- The link between shoulder and elbow of a 25 kg robot arm.
- Datum: the shoulder axis, and a plane square to it. The elbow axis is parallel, 790 mm away.
- Both reducers' output faces lie 10 mm behind the plane. Shoulder: 160 mm across, twelve M12 on a 120 mm circle. Elbow: 124 mm across, eight M10 on 96 mm. Each has an 8 mm dowel.
- The reducers' bodies, 192 and 148 mm across, begin 18 mm behind the plane. Their wider flanges begin 78 and 55 mm behind it, and the screw heads on these 66 and 47 mm.
- Screws go in from the front.
- Ten leads pass from shoulder to elbow in seals of 44 mm, on the reducers' side.
- Load: 1,500 N m at the shoulder, 3,900 at peak.
- Grinding dust.
- 60 a year.

The shoulder motor lifts this link at every move, so it is a hollow casting in A356, sand cast round a core. Sixty a year pay for a pattern but not for a die. The outside has 2° of draft, and the pockets round the reducers have 1.3°. The ports and the hollow's ends at the joints are drawn straight, and need 1° in the core box.

The body is 268 mm wide at the shoulder and 206 at the elbow, and slimmer between. With walls of roughly 8 mm, the slimmest section has a modulus of about 185 cm³. The full 3,900 N m would stress it to about 20 MPa.

At each joint an 18 mm web carries the reducer. It is milled on both sides, with a pilot bore that centres the link and a reamed hole that clocks it. The front seat is flat, so that a steel ring can spread the screws' load on the soft aluminium. Wide bores let the screws in from the front, each with four M5 threads for a cap. Two 44 mm ports behind take the leads through the hollow.

CAD program (build123d, mm):

```python
"""Lower arm."""

import math
from bisect import bisect
from collections import namedtuple
from functools import cache
from itertools import accumulate
from build123d import *

PITCH = {3: 0.5, 4: 0.7, 5: 0.8, 6: 1, 8: 1.25, 10: 1.5, 12: 1.75, 16: 2, 20: 2.5, 22: 1.5, 24: 3}  # M22 is a fine thread
TAP_DRILL = {3: 2.5, 4: 3.3, 5: 4.2, 6: 5, 8: 6.8, 10: 8.5, 12: 10.2, 16: 14, 20: 17.5, 22: 20.5, 24: 21}
CLEAR = {3: 3.4, 4: 4.5, 5: 5.5, 6: 6.6, 8: 9, 10: 11, 12: 13.5, 16: 17.5}
DOWEL_SLIP = 0.03  # a dowel is tight in one piece, and its hole in the other is reamed this much over
DRAFT = 2
STOCK = 3
LOWER_ARM = 790
Cycloid = namedtuple("Cycloid", "od flange body height pcd count screw spigot out out_pcd out_count out_screw input ratio")
CYCLOID_160N = Cycloid(238, 30, 192, 98, 214, 12, 12, 180, 160, 120, 12, 12, 36, 145)
CYCLOID_60N = Cycloid(183, 25, 148, 70, 166, 12, 8, 136, 124, 96, 8, 10, 36, 121)
CYCLOID_DOWEL = (8, 24)
LOWER_ROWS = [(-134, -134, 134, -60, 66, 5), (20, -133, 136, -60, 66, 5), (145, -114, 152, -60, 68, 4.5), (260, -86, 166, -60, 70, 3.8), (370, -63, 168, -60, 70, 3.4),
              (480, -47, 154, -56, 68, 3.3), (640, -56, 126, -47, 62, 3.6), (730, -94, 107, -43, 58, 4.5), (775, -103, 103, -43, 58, 5), (893, -103, 103, -43, 58, 5)]
LOWER_ROOM = [(72, -104, 122, -49, 55, 4.4), (145, -102, 141, -51, 59, 4.3), (260, -76, 157, -52, 62, 3.7), (370, -53, 160, -52, 62, 3.3), (480, -38, 146, -48, 60, 3.2),
              (620, -43, 121, -40, 55, 3.4), (680, -60, 107, -36, 51, 3.8), (732, -72, 92, -33, 48, 4.2)]
LOWER_SEAT = -10
LOWER_WEB = 8
HUB_DISH = 56
LOWER_PORTS, LOWER_PORT_D = ((255, 40), (600, 42)), 44  # the harness goes in and out here
Hub = namedtuple("Hub", "x gear bore cap cap_pcd face top")
J2_HUB, J3_HUB = Hub(0, CYCLOID_160N, 190, 218, 204, 57, 68), Hub(LOWER_ARM, CYCLOID_60N, 136, 162, 149, 51, 60)
CUT = Mode.SUBTRACT
HERE = (Location(),)


def ring(pcd, count, z=0, start=0, on=Location()):
    """Places on a bolt circle."""
    return [on * Rot(0, 0, start + k * 360 / count) * Pos(pcd / 2, 0, z) for k in range(count)]


def spread(first, last, count):
    return [first + k * (last - first) / (count - 1) for k in range(count)]


def boss(d, z0, z1, at=HERE, mode=Mode.ADD):
    with Locations(*[place * Pos(0, 0, (z0 + z1) / 2) for place in at]):
        Cylinder(d / 2, abs(z1 - z0), mode=mode)


def hole(d, z0, z1, at=HERE):
    boss(d, z0, z1, at, CUT)


def tap(d, top, depth, at=HERE):
    """Blind threads that run down from top, with their core holes."""
    hole(d, top, top - depth, at)
    hole(TAP_DRILL[d], top, top - depth - 2 * PITCH[d], at)


def turn(*profile, at=HERE, mode=Mode.ADD):
    """Revolves corners (diameter, z) about z; a third number chamfers the corner."""
    corners = [Vector(p[0] / 2, 0, p[1]) for p in profile]
    points = []
    for k, (corner, p) in enumerate(zip(corners, profile)):
        neighbours = (corners[k - 1], corners[(k + 1) % len(corners)])
        points += [corner + (other - corner).normalized() * p[2] for other in neighbours] if len(p) > 2 else [corner]
    for place in at:
        revolve(Face(Wire.make_polygon(points)).moved(place), Axis.Z.located(place), mode=mode)


def cast_section(x, y0, y1, z0, z1, n, slope):
    """A full, rounded outline across X at x, parted on z = 0; both halves lean in by slope."""
    y, half, edges = (y0 + y1) / 2, (y1 - y0) / 2, []
    for high in (z1, z0):
        lean = min(slope * abs(high), 0.6 * half)
        turns = [k * math.pi / 400 for k in range(401)]
        rise = [abs(math.sin(t)) ** (2 / n) if 0 < k < 400 else 0 for k, t in enumerate(turns)]
        fine = [Vector(x, y + (half - lean * r) * math.copysign(abs(math.cos(t)) ** (2 / n), math.cos(t)), high * r) for t, r in zip(turns, rise)]
        run = [0, *accumulate((b - a).length for a, b in zip(fine, fine[1:]))]
        spots = [(bisect(run, s := run[-1] * k / 12) - 1, s) for k in range(1, 12)]
        points = [fine[0], *(fine[i] + (fine[i + 1] - fine[i]) * ((s - run[i]) / (run[i + 1] - run[i])) for i, s in spots), fine[-1]]
        ways = [Vector(0, -lean, way * high).normalized() * (run[-1] / 12) for way in (1, -1)]
        edges.append(Edge.make_spline(points, ways, parameters=list(range(13)), scale=False))
    return Wire(edges)


def barrel_end(row, depth):
    """Rows that close an end as a barrel about z, narrowing at its tip for draft."""
    x, y0, y1, z0, z1, n = row
    y, rows = (y0 + y1) / 2, []
    for f in (0.12, 0.2, 0.3, 0.4, 0.5, 0.6, 0.7, 0.8, 0.87, 0.93, 0.97, 0.99, 1):
        fz = 1 - (1 - f) ** 4 * 1.3
        rows.append((x + depth * (1 - math.sqrt(1 - f * f)), y + (y0 - y) * f, y + (y1 - y) * f, z0 * fz, z1 * fz, n))
    return rows


def even_rows(rows):
    """Rows at even steps, on curves that pass through the given ones and never overshoot them."""
    steps = [math.hypot(b[0] - a[0], max(abs(v - u) for u, v in zip(a[1:5], b[1:5]))) for a, b in zip(rows, rows[1:])]
    rates = [[(v - u) / h for u, v in zip(a, b)] for a, b, h in zip(rows, rows[1:], steps)]
    slopes = [rates[0], *([2 * p * q / (p + q) if p * q > 0 else 0 for p, q in zip(a, b)] for a, b in zip(rates, rates[1:])), rates[-1]]
    out = []
    for s in spread(0, sum(steps), min(max(round(sum(steps) / 15), 20), 40)):
        k = 0
        while k < len(steps) - 1 and s > steps[k]:
            s, k = s - steps[k], k + 1
        t, h = s / steps[k], steps[k]
        out.append([(1 + 2 * t) * (1 - t) ** 2 * a + t * (1 - t) ** 2 * h * p + t * t * (3 - 2 * t) * b + t * t * (t - 1) * h * q for a, b, p, q in zip(rows[k], rows[k + 1], slopes[k], slopes[k + 1])])
    return out


def sculpted(rows, start, end):
    """A smooth body along X through rows (x, y0, y1, z0, z1, fullness), with a barrel at each end."""
    rows = even_rows(barrel_end(rows[0], start) + list(rows[1:-1]) + barrel_end(rows[-1], -end)[::-1])
    near = [(rows[max(k - 1, 0)], rows[min(k + 1, len(rows) - 1)]) for k in range(len(rows))]
    steep = [min(math.hypot(1, max(abs(b[1] - a[1]), abs(b[2] - a[2])) / (b[0] - a[0])), 4) for a, b in near]
    return Solid.make_loft([cast_section(*row, math.tan(math.radians(DRAFT)) * s) for row, s in zip(rows, steep)])


def output_bolts(gear, z=0, on=Location()):
    return ring(gear.out_pcd, gear.out_count, z, 22.5, on)


def output_dowels(gear, z=0, on=Location()):
    """A pilot centres each link on its reducer, and one dowel, midway between two bolts, clocks it."""
    return ring(gear.out_pcd, 1, z, 202.5 - 180 / gear.out_count, on)


def hub_pockets(hub):
    """The cast pockets at a joint: the reducer lies in the inner one, its screws in the outer."""
    inner, outer = hub.gear.body + 8, hub.bore - 2 * STOCK
    with BuildPart() as pockets:
        turn((0, -100), (inner + 4, -100), (inner, LOWER_SEAT - 5, 2), (HUB_DISH, LOWER_SEAT - 5), (HUB_DISH - 20, LOWER_SEAT + 5), (0, LOWER_SEAT + 5), at=[Pos(hub.x, 0, 0)])
        turn((0, 100), (outer + 2, 100), (outer - 2, LOWER_WEB + STOCK), (HUB_DISH, LOWER_WEB + STOCK), (HUB_DISH - 20, LOWER_WEB - 5), (0, LOWER_WEB - 5), at=[Pos(hub.x, 0, 0)])
    return pockets.part


@cache
def lower_arm_blank():
    return sculpted(LOWER_ROWS, -LOWER_ROWS[0][0], LOWER_ROWS[-1][0] - LOWER_ARM)


@cache
def lower_arm_core():
    with BuildPart() as core:
        add(sculpted(LOWER_ROOM, 30, 25))
        for hub in (J2_HUB, J3_HUB):
            hole(hub.gear.body + 36, -100, 100, [Pos(hub.x, 0, 0)])
        boss(LOWER_PORT_D, -100, 0, [Pos(x, y, 0) for x, y in LOWER_PORTS])
    return core.part


with BuildPart() as arm:
    add(lower_arm_blank())
    add(lower_arm_core(), mode=CUT)
    for hub in (J2_HUB, J3_HUB):
        at = Pos(hub.x, 0, 0)
        add(hub_pockets(hub), mode=CUT)
        hole(hub.gear.out, -20, LOWER_SEAT, [at])  # pilot for the reducer's output
        hole(9, -20, 20, [at])  # holds the casting on the router
        hole(hub.bore, LOWER_WEB, hub.top, [at])
        hole(hub.cap + 2, hub.face, hub.top, [at])
        hole(CLEAR[hub.gear.out_screw], -20, 20, output_bolts(hub.gear, on=at))
        hole(CYCLOID_DOWEL[0] + DOWEL_SLIP, -20, 20, output_dowels(hub.gear, on=at))
        tap(5, hub.face, 13, ring(hub.cap_pcd, 4, 0, 45, at))

result = arm.part
```
